- Holds two small ball bearings apart in a robot's wrist, on a bevel gear's shaft.
- Bearings: 698, 8 x 19 x 6 mm, inner rings pressed on the 8 mm shaft. The group then slides into a 19.006 mm bore.
- Datum: the bore's floor. The first bearing lies at 0 to 6 mm, the second at 15 to 21.
- A shim ring, 16 x 18.8 mm, and a cover clamp the stack from the open end.
- Only the outer rings may be touched; shaft and inner rings turn at up to 5,900 rpm.
- 400 a year, greased and closed in.

The clamping force runs through the outer rings, so the spacer must bridge the gap between them: 15 − 6 = 9 mm long. The inner rings need no spacer, because their press fit holds them on the shaft.

Outside it is 18.8 mm, 0.1 mm clear of the bore all round, so it slides in with the bearings and doesn't disturb their fit. The bore is 16 mm, the same as the shim's. That gives a 1.4 mm wall which bears on the outer rings alone and stays 4 mm away from the shaft.

It carries only steady pressure, so aluminium 6061 is strong enough and quick to turn from tube in a collet. The two end faces must be parallel, or they would tilt the bearings. Small 0.3 mm chamfers on the outer edges help it into the bore.

CAD program (build123d, mm):

```python
"""Bearing spacer. Here z = 0 is its end on the first bearing, 6 mm from the bore's floor; z points to the open end."""

from build123d import *

LEAD = 0.5
SHIM = 0.5  # chosen on assembly from 0.2 to 0.8
BEVEL_BACK = 25
BEVEL_SEAT = BEVEL_BACK + SHIM
FORK_Y = 38
CHEEK_BEARING, SHAFT_BEARING = (55, 72, 9), (8, 19, 6)  # 6811 and 698


def half_section(points):
    """The face (radius, z) that is revolved into a round piece."""
    return Face(Wire.make_polygon([(r, 0, z) for r, z in points]))


def chamfered(points, corners, size=LEAD):
    """The section with a chamfer at each of the corners named by number."""
    out = []
    for k, p in enumerate(points):
        near = (points[k - 1], points[(k + 1) % len(points)]) if k in corners else ()
        out += [tuple(Vector(p) + (Vector(q) - Vector(p)).normalized() * size)[:2] for q in near] or [p]
    return out


def turned(points):
    revolve(half_section(points), Axis.Z)


TRUNNION_END = FORK_Y + CHEEK_BEARING[2]
SPACER_LENGTH = TRUNNION_END - SHIM - BEVEL_SEAT - 2 * SHAFT_BEARING[2]
SPACER_SECTION = chamfered([(8, 0), (SHAFT_BEARING[1] / 2 - 0.1, 0), (SHAFT_BEARING[1] / 2 - 0.1, SPACER_LENGTH), (8, SPACER_LENGTH)], (1, 2), 0.3)
points = SPACER_SECTION

with BuildPart() as piece:
    turned(points)

result = piece.part
```
